When a hand trainer bends a finger's knuckle, a rocker and this link make the middle joint follow.

- Connect two hardened steel pins, 2.02 mm in diameter, one on the rocker and one on the slider of the middle joint. Their centres must stay 29 mm apart, or the two joints fall out of step.
- Both pins turn in the link, through up to about 110°, slowly and thousands of times a year.
- The link runs in a gap 1.75 mm wide between the slider and the wall of a fork. Both pins stand 1.5 mm out into this gap, and their last 0.2 mm is chamfered. Two rollers have flanges 4.8 mm in diameter in the same gap, and the slider's pin passes 4.8 mm from their centres.
- A strap 17 mm beyond the middle joint pulls with 20 N. At the joint this acts on a lever of 12.4 mm, so the link carries about 27 N, in either direction.
- Grease is renewed at service. Hands sweat, and the unit is wiped with disinfectant.

Make 900 a year.

With a 1.75 mm gap there is no room for bushes or heads, so the link is a flat strip whose eyes run straight on the pins. I choose nickel silver because it runs well on hardened steel under grease and does not rust from sweat or disinfectant.

At 1.5 mm thick it keeps 0.25 mm of side play. It is 4.4 mm wide with round ends, which pass the rollers' flanges with 4.8 − 2.4 − 2.2 = 0.2 mm to spare. Beside an eye (4.4 − 2.1) × 1.5 = 3.45 mm² remains, so 27 N gives 8 MPa. When the link lies against the fork's wall, only 1.5 − 0.2 − 0.25 = 1.05 mm of a pin bears in its eye. The pressure there is 27 / (2.02 × 1.05) = 13 MPa, which is still modest for a slow, greased joint. In compression a strip this short is far from buckling.

The outline is laser-cut from sheet. A laser edge is too rough for a bearing and its position too loose for the timing, so both 2.1 mm eyes are drilled and reamed in one jig, which sets the 29 mm. The 0.08 mm of clearance lets them turn freely with little lost motion.

CAD program (build123d, mm):

```python
"""Coupling link."""

import functools
import math
from build123d import *

LONG = (42, 14, 29)
LINK_W = 4.4
LINK_T = 1.5
PIN_D = 2
RUNNING = 0.1


def polar(r, angle, about=(0, 0)):
    return about[0] + r * math.cos(math.radians(angle)), about[1] + r * math.sin(math.radians(angle))


def heading(a, b):
    return math.degrees(math.atan2(b[1] - a[1], b[0] - a[0]))


def outline(*corners):
    """A face through corners (u, v) or (u, v, radius)."""
    points, runs = [Vector(c[0], c[1]) for c in corners], []
    for k, corner in enumerate(corners):
        p, r = points[k], corner[2] if len(corner) > 2 else 0
        a, b = (points[k - 1] - p).normalized(), (points[(k + 1) % len(points)] - p).normalized()
        half = math.acos(max(-1, min(1, a.dot(b)))) / 2
        runs.append([p + a * (r / math.tan(half)), p + (a + b).normalized() * (r / math.sin(half) - r), p + b * (r / math.tan(half))] if r else [p])
    edges = []
    for run, after in zip(runs, runs[1:] + runs[:1]):
        if len(run) > 1:
            edges.append(Edge.make_three_point_arc(*run))
        if (after[0] - run[-1]).length > 1e-6:
            edges.append(Edge.make_line(run[-1], after[0]))
    face = Face(Wire(edges))
    return face if face.normal_at().Z > 0 else -face


def bar(a, b, width):
    """A round-ended bar from centre a to centre b."""
    way, h = heading(a, b), width / 2
    return outline(*[(*polar(h * math.sqrt(2), way + turn, end), h) for end, turn in ((a, 135), (a, 225), (b, -45), (b, 45))])


@functools.cache
def make_link(size):
    with BuildPart() as link:
        with BuildSketch():
            add(bar((0, 0), (size[2], 0), LINK_W))
            with Locations((0, 0), (size[2], 0)):
                Circle((PIN_D + RUNNING) / 2, mode=Mode.SUBTRACT)
        extrude(amount=LINK_T)
    return link.part


result = make_link(LONG)
```
